The rubber belt of a tracked robot turns round a pair of discs at the front of each track; design one disc, 200 a year. Distances are from the belt's middle: the bearing's inner ring ends at 35 mm, the axle's 12 mm seat reaches 58 mm, and its M10 thread runs on to 78 mm. The belt is 150 mm wide, its inner face runs at 82 mm radius, and its guide lugs, 14 mm high, occupy 23.5 to 34.5 mm. Reversing at full torque pulls each belt run with 640 N, which puts about 600 N on a disc. Stones, water and disinfectant get in, and low mass matters.

A solid disc of this size would weigh about 1.8 kg. I turn it from 6061 aluminium and leave metal only where it works: an 8 mm rim, an 8 mm web and a 36 mm hub. Six 36 mm holes are milled through the web. About 0.6 kg remains.

The rim is 32 mm wide and starts 36 mm from the belt's middle, so it guides the lugs with 1.5 mm to spare. At the back, a 16.8 mm boss reaches in to 35 mm and touches only the bearing's inner ring.

The nut seats at 64 mm, which is 6 mm past the end of the axle's seat. It therefore clamps the disc against the bearing before it can run out of thread. The deep pocket faces inward, and the outer face is only slightly dished. Black anodising protects it, with the fits masked.

The model, in CadQuery:

```python
"""Idler disc."""

import cadquery as cq

WHEEL_IN = 36
WHEEL_OUT = 68
WHEEL_SEAT = 64
IDLER_D = 164
IDLER_HOLES = 6
IDLER_HOLE_D = 36
IDLER_HOLE_R = 50
IDLER_POCKET = (18, 74)
IDLER_WEB = 8
HUB_HALF = 35
WHEEL_BEARING = (12, 28, 8)


def wheel_profile(d, dish, slope):
    """A disc with a dished face, and a boss at its back that bears on the bearing's inner ring."""
    bore = WHEEL_BEARING[0] / 2
    return [
        (bore, HUB_HALF + 0.3), (bore + 0.3, HUB_HALF),
        (8.4, HUB_HALF), (8.4, WHEEL_IN),
        (d / 2 - 1, WHEEL_IN), (d / 2, WHEEL_IN + 1),
        (d / 2, WHEEL_OUT - 1), (d / 2 - 1, WHEEL_OUT),
        (dish / 2, WHEEL_OUT), (dish / 2 - slope, WHEEL_SEAT),
        (bore, WHEEL_SEAT),
    ]


IDLER_PROFILE = wheel_profile(IDLER_D, IDLER_D - 16, 3)

disc = cq.Workplane("XZ").polyline(IDLER_PROFILE).close().revolve(360, (0, 0, 0), (0, 1, 0))

pocket = (
    cq.Workplane("XY")
    .circle(IDLER_POCKET[1])
    .circle(IDLER_POCKET[0])
    .extrude(WHEEL_SEAT - IDLER_WEB)
)
holes = (
    cq.Workplane("XY")
    .polarArray(IDLER_HOLE_R, 0, 360, IDLER_HOLES)
    .circle(IDLER_HOLE_D / 2)
    .extrude(WHEEL_OUT)
)

result = disc.cut(pocket).cut(holes)
```
